This shell closes a toy dinosaur's trunk from above, and the child watches the gears through it. Datum: hip axis; x sideways, u rearward along the trunk, w up from the seam.

- Belly rim: half width 12 at u -74, 33.8 from -8 to 12, 18.5 at 72. Seam at w 0, rising to 5 in front and 6 behind.
- Four 2.6 mm tapping screws come from below through seats at (±22, -56.5), w -4, and (±21.4, 47), w -1.
- Fixed posts to clamp at the side walls: 11.1 across at u 0, 8.4 at u -12. A turning arm sleeve, 9 across, at u -48.
- Turning crank sleeves, 6.7 across, at u 19, w -11: free in use, caught when a leg is forced. The belly's wall is notched from the seam down past them, 9 wide at the seam and 7.7 at w -11.
- Gearbox below: up to w 28. The motor's capacitor stands above it, up to w 30.6 at u 36.
- Openings: neck ahead of u -55, tail behind a line from (50.6, 40) to (73.7, 0).
- Two spike strips stand at w 34, from u -29.5 and 13.5, with tabs 3 wide, 6-18 and 25-34 from their front ends.

Load: 110 N downward. 100,000 a year.

The gears must be seen, so the shell is clear ABS from a polished mould. It opens along w, which leaves the view free of a centre seam. The wall is 1.6 mm and the crest lies at about w 34, which clears the gearbox by about 3 mm under the spike sockets. The motor's capacitor stands higher, just ahead of the rearmost socket, and its top is only 0.5 mm lower than the end of that socket's walls.

Half-round notches in the rim close on the two fixed posts with 0.06 mm to spare. The notch for the arm sleeve is 9.8 across, so the sleeve turns freely.

The crank sleeves lie 11 mm below the seam. A tongue on each side reaches down to them and ends in a seat of 3.8 mm radius. That leaves about 0.44 mm round the sleeve, and the tongue touches only when a leg is forced.

Each spike strip gets a flat seat with two sockets 3.1 wide, whose walls run down inside to give the cement depth. Ahead of about u -20 the crest falls away, and it lies about 0.8 mm below the front strip's front end. A pad 3.2 mm wide, as the strip is, fills that gap up to w 34 from the strip's front end back to u -23.7, just ahead of its first socket. Beside the socket the pad's walls would be only 0.05 mm thick, so it stops there, and cement fills the last 0.3 mm or so. The screws enter 5.6 mm bosses with 2.1 mm pilots, which hang from the roof and so come off the core with it.

The part in CadQuery (millimetres):

```python
"""Back shell."""

import math
import cadquery as cq


def tan(degrees):
    return math.tan(math.radians(degrees))


def polar(at, radius, degrees):
    return at[0] + radius * math.cos(math.radians(degrees)), at[1] + radius * math.sin(math.radians(degrees))


def both(half):
    """A half outline and its mirror image; corners are (a, b) or (a, b, radius)."""
    return half + [(-p[0], *p[1:]) for p in reversed(half) if p[0]]


def oblong(a0, a1, b0, b1, radius=0):
    return [(a0, b0, radius), (a1, b0, radius), (a1, b1, radius), (a0, b1, radius)]


def turned(corners, angle, at=(0, 0)):
    return [(*polar(polar(at, p[0], angle), p[1], angle + 90), *p[2:]) for p in corners]


WALL, DRAFT, RIB_DRAFT = 1.6, 1.0, 0.6
SEAM = 0.12
RELIEF = 0.5  # depth of panel lines and marks
LEAN = 30
PILOT_D = 2.1
POST_D = 5.6
SHOULDER_U, LINK_U = -48, -12
CRANK_REACH = 22
CRANK_WAY = -60
TRUNK_RIM = [(12, -74), (20, -70), (26, -63), (28.8, -55), (29.6, -46), (30, -38), (32.3, -24), (33.8, -8), (33.8, 12), (31.5, 30), (27, 46), (22.5, 60),
             (18.5, 72)]
TRUNK_SEAM = [(-99, 5), (-63, 5), (-54, 0), (58, 0), (70, 6), (99, 6)]
BELLY_ROWS = [  # u, keel, half width and height of the crease, height of the chamfer at FLANK_X
    (-78, 13, 10, 15, 56), (-73, 2.5, 13, 5.5, 45), (-67, -9, 16.5, -5, 32), (-59, -20, 20, -15.5, 13), (-49, -30, 21.5, -26.4, -2),
    (-40, -38.5, 22.5, -34.5, -15), (-30, -45, 25.5, -40.3, -26), (-16, -48.3, 26.8, -44.3, -32), (0, -48.6, 27, -44.8, -32.5), (16, -48.6, 27, -44.8, -32),
    (32, -47.5, 26, -44, -28), (44, -41, 22, -37.5, -17), (54, -29, 18, -26.5, -2), (64, -14.5, 14.5, -12.5, 16), (76, 5, 11, 6.5, 38)]
FLANK_X = 40
BACK_CREST = [6.6, 8.2, 11.8, 16.6, 23.6, 29.8, 33.8, 34.1, 34.1, 34.1, 34.1, 31.6, 13]  # over each point of the rim
CREST_W, ARCH_U, SPIKE_GRIP = 34, -15.8, 2.9
ARCH_NOTCH, HIP_PANEL = (oblong(31, 34, -14.2, -9.2, 0.8), 12.4), [(-13, -3), (-11, 9.5, 10), (7, 16.4, 30), (26, 16.4, 8), (33, -3)]
NECK_GAP, TAIL_GAP = oblong(-15.6, 15.6, -90, -55.2, 4), [(50.6, 40), (73.7, 0), (90, 0), (90, 40)]
TRUNK_SCREWS = [(side * x, u, w) for x, u, w in ((22, -56.5, -4), (21.4, 47, -1)) for side in (1, -1)]
SPIKES = [(0, 0), (0, 3), (10.8, 16, 1), (14.8, 17.4, 1), (18, 15.8, 1), (17.4, 11.8), (16.4, 11), (18, 4), (21, 3), (26.6, 12.2, 1), (30.8, 13.4, 1),
          (34.2, 12.2, 1), (34.4, 8.6), (33.6, 7.8), (35.6, 3), (37.4, 2.2), (37.4, 0)]
SPIKE_HALF = 1.6
SPIKE_U = (-29.5, 13.5)
SPIKE_TABS = [(6, 18), (25, 34)]
CRANK_SEAT, CRANK_SEAT_R = polar((0, 0), CRANK_REACH, CRANK_WAY + LEAN), 3.8  # stands clear of the crank's sleeve until a leg is forced
CASE_OUT = 9.2
HIP_POST = (11.6, 47.6)
LINK_POST = (8.9, 34.4)
SLEEVE_D = 9


def SIDE(y, z, x):
    return cq.Vector(x, y, z)


def FRONT(x, z, y):
    return cq.Vector(x, y, z)


def PLAN(x, y, z):
    return cq.Vector(x, y, z)


def inset(corners, by):
    """The outline moved inward, with its corner radii."""
    ring = [cq.Vector(*p[:2]) for p in corners]
    hand = math.copysign(1, sum(a.cross(b).z for a, b in zip(ring, ring[1:] + ring[:1])))
    moved = []
    for k, p in enumerate(corners):
        a, b = (ring[k] - ring[k - 1]).normalized(), (ring[(k + 1) % len(ring)] - ring[k]).normalized()
        q = ring[k] + cq.Vector(-a.y - b.y, a.x + b.x) * (hand * by / (1 + a.dot(b)))
        radius = max(p[2] - by * math.copysign(1, hand * a.cross(b).z), 0.2) if p[2:] and p[2] else 0
        moved.append((q.x, q.y, radius))
    return moved


def outline(view, height, corners):
    """A closed wire of lines and corner arcs."""
    ring, edges, spans = [view(*p[:2], height) for p in corners], [], []
    for k, p in enumerate(corners):
        here, a, b = ring[k], ring[k - 1] - ring[k], ring[(k + 1) % len(ring)] - ring[k]
        if p[2:] and p[2]:
            half = a.getAngle(b) / 2
            leg = min(p[2] / math.tan(half), 0.47 * a.Length, 0.47 * b.Length)
            a, b = a.normalized(), b.normalized()
            crown = here + (a + b).normalized() * (leg * (1 - math.sin(half)) / math.cos(half))
            spans.append((here + a * leg, crown, here + b * leg))
        else:
            spans.append((here,))
    for span, after in zip(spans, spans[1:] + spans[:1]):
        edges += [cq.Edge.makeThreePointArc(*span)] if len(span) == 3 else []
        edges.append(cq.Edge.makeLine(span[-1], after[0]))
    return cq.Wire.assembleEdges(edges)


def stack(view, *levels):
    """A loft through (height, outline) levels."""
    return cq.Solid.makeLoft([outline(view, *level) for level in levels], True)


def pad(view, corners, start, end, draft=DRAFT):
    """An extrusion that narrows from start to end."""
    return stack(view, (start, inset(corners, 0)), (end, inset(corners, abs(end - start) * tan(draft))))


def peg(view, at, d, start, end, draft=RIB_DRAFT):
    """A pin or hole, d across at start, that narrows toward end."""
    a, b = view(*at[:2], start), view(*at[:2], end)
    length = (b - a).Length
    if not draft:
        return cq.Solid.makeCylinder(d / 2, length, a, b - a)
    return cq.Solid.makeCone(d / 2, d / 2 - length * tan(draft), length, a, b - a)


def rib(view, corners, start, end):
    """A rib, given by its outline at its free end."""
    return pad(view, inset(corners, -abs(end - start) * tan(RIB_DRAFT)), start, end, RIB_DRAFT)


def boss(view, at, d, start, end):
    """A boss or cored hole, d across at its end."""
    return peg(view, at, d + 2 * abs(end - start) * tan(RIB_DRAFT), start, end)


def twin(shape):
    return [shape, shape.mirror("YZ")]


def slope_of(rows, k, column):
    a, b = rows[max(k - 1, 0)], rows[min(k + 1, len(rows) - 1)]
    return (b[column] - a[column]) / (b[0] - a[0])


def above_seam(lift=0.0):
    return pad(SIDE, [(u, w + lift) for u, w in TRUNK_SEAM] + [(99, 99), (-99, 99)], -99, 99, 0)


def rim_wire(w, by):
    corners = inset(both(TRUNK_RIM), by)[:len(TRUNK_RIM)]
    left, right = ([cq.Vector(side * x, u, w) for x, u, _ in corners] for side in (1, -1))
    return cq.Wire.assembleEdges([cq.Edge.makeSpline(left), cq.Edge.makeLine(left[-1], right[-1]),
                                  cq.Edge.makeSpline(right[::-1]), cq.Edge.makeLine(right[0], left[0])])


def keel_body(by=0.0):
    wires = []
    for k, (u, keel, half, crease, flank) in enumerate(BELLY_ROWS):
        rise = (flank - crease) / (FLANK_X - half)
        keel, low = keel + by * math.hypot(1, slope_of(BELLY_ROWS, k, 1)), crease + by * math.hypot(1, slope_of(BELLY_ROWS, k, 3), 0.5)
        side = flank + by * math.hypot(1, slope_of(BELLY_ROWS, k, 4), rise)
        half -= 0.45 * by
        ring = [cq.Vector(x, u, w) for x, w in both([(half, low), (FLANK_X, side), (FLANK_X, 80)])]
        wires.append(cq.Wire.assembleEdges([cq.Edge.makeThreePointArc(ring[-1], cq.Vector(0, u, keel), ring[0]),
                                            *(cq.Edge.makeLine(a, b) for a, b in zip(ring, ring[1:]))]))
    return cq.Solid.makeLoft(wires)


def belly_body(by=0.0):
    return keel_body(by).intersect(cq.Solid.makeLoft([rim_wire(w, by - w * tan(1.5)) for w in (-55, 20)], True))


def back_body(by=0.0):
    rows, wires = [(u, half, crest) for (half, u), crest in zip(TRUNK_RIM, BACK_CREST)], []
    for k, (u, half, crest) in enumerate(rows):
        half, crest = half - by * math.hypot(1, slope_of(rows, k, 1)), crest - by * math.hypot(1, slope_of(rows, k, 2))
        u += by * ((k == 0) - (k == len(rows) - 1))
        arch = [(half + 0.2, -6), (half, 0.3 * crest), (half * 0.97, 0.96 * crest), (half * 0.36, 1.108 * crest)]
        poles = [cq.Vector(x, u, w) for x, w in both(arch)]
        bow = cq.Edge.makeBezier(poles)
        curve = bow._geomAdaptor().Curve().Bezier()
        for pole in (3, 4, 5, 6):  # the shoulders and crest pull twice as hard as the feet
            curve.SetWeight(pole, 2.0)
        wires.append(cq.Wire.assembleEdges([bow, cq.Edge.makeLine(poles[-1], poles[0])]))
    return cq.Solid.makeLoft(wires)


def post_notches():
    """Half-round seats in the seam that clamp the gearbox's posts and pass the arm sleeves."""
    def at_wall(d):
        return d - 2 * (32 - CASE_OUT) * tan(RIB_DRAFT) + 0.06
    seats = ((0, at_wall(HIP_POST[0])), (LINK_U, at_wall(LINK_POST[0])), (SHOULDER_U, SLEEVE_D + 0.8))
    return [notch for u, d in seats for notch in twin(peg(SIDE, (u, 0), d, 26.3, 36, 0))]


def crank_notches(by=0.0):
    (u, w), r = CRANK_SEAT, CRANK_SEAT_R
    return twin(pad(SIDE, inset(turned(both([(r - 0.2, w - r, r), (r + 0.9, 3)]), 0, (u, 0)), by), 28, 36, 0))


def crank_tongues():
    """They shut the belly's notches over the cranks, so that the shells take the load of a forced leg off the crankshaft."""
    horns = CRANK_SEAT[1] + 2.4
    wall = belly_body().intersect(pad(PLAN, oblong(0, 40, 0, 40), horns, 1, 0))
    wall = wall.cut(cq.Solid.makeLoft([rim_wire(horns - 1, WALL - 0.2), rim_wire(2, WALL - 0.05)], True))
    return twin(wall.intersect(crank_notches(SEAM)[0]).cut(peg(SIDE, CRANK_SEAT, 2 * CRANK_SEAT_R, 28, 36, 0)))


def spike_slots():
    return [pad(PLAN, oblong(0.05 - SPIKE_HALF, SPIKE_HALF - 0.05, u + a - 0.05, u + b + 0.05), 28, 40, 0) for u in SPIKE_U for a, b in SPIKE_TABS]


def back_gaps():
    return [pad(PLAN, inset(NECK_GAP, -0.9), 40, -5, 3), pad(SIDE, TAIL_GAP, -40, 40, 0)]


shell = back_body()
shell = shell.cut(pad(FRONT, oblong(-40, 40, -9, 40), ARCH_U - 0.6, ARCH_U + 0.6, 0).cut(back_body(RELIEF))).clean()
shell = shell.fuse(back_body(-RELIEF).intersect(pad(SIDE, HIP_PANEL, -40, 40, 0))).clean()
# pad under the front strip's end, where the crest falls away; the cut for the strip's seat levels it at CREST_W
shell = shell.fuse(rib(PLAN, oblong(-SPIKE_HALF, SPIKE_HALF, SPIKE_U[0], SPIKE_U[0] + SPIKE_TABS[0][0] - 0.2), 30, CREST_W + 1)).clean()
shell = shell.cut(back_body(WALL), *twin(rib(PLAN, ARCH_NOTCH[0], 25, ARCH_NOTCH[1]))).clean()
shell = shell.intersect(above_seam(SEAM / 2)).clean()
shell = shell.fuse(*crank_tongues()).clean()
inside = back_body(WALL / 2)
shell = shell.fuse(*[rib(PLAN, oblong(-2.8, 2.8, u + a - 1.3, u + b + 1.3, 0.5), 40, CREST_W - SPIKE_GRIP).intersect(inside)
                     for u in SPIKE_U for a, b in SPIKE_TABS]).clean()
shell = shell.cut(*[pad(PLAN, oblong(-SPIKE_HALF - 0.2, SPIKE_HALF + 0.2, u - 0.2, u + SPIKES[-1][0] + 0.2), CREST_W, 40, -10) for u in SPIKE_U]).clean()
shell = shell.cut(*back_gaps(), *post_notches(), *spike_slots()).clean()
shell = shell.fuse(*[boss(PLAN, at, POST_D, 36, at[2]).intersect(inside) for at in TRUNK_SCREWS]).clean()
shell = shell.cut(*[peg(PLAN, at, PILOT_D, at[2], at[2] + reach) for at, reach in zip(TRUNK_SCREWS, (11.5, 11.5, 12.5, 12.5))]).clean()

result = cq.Workplane(obj=shell)
```
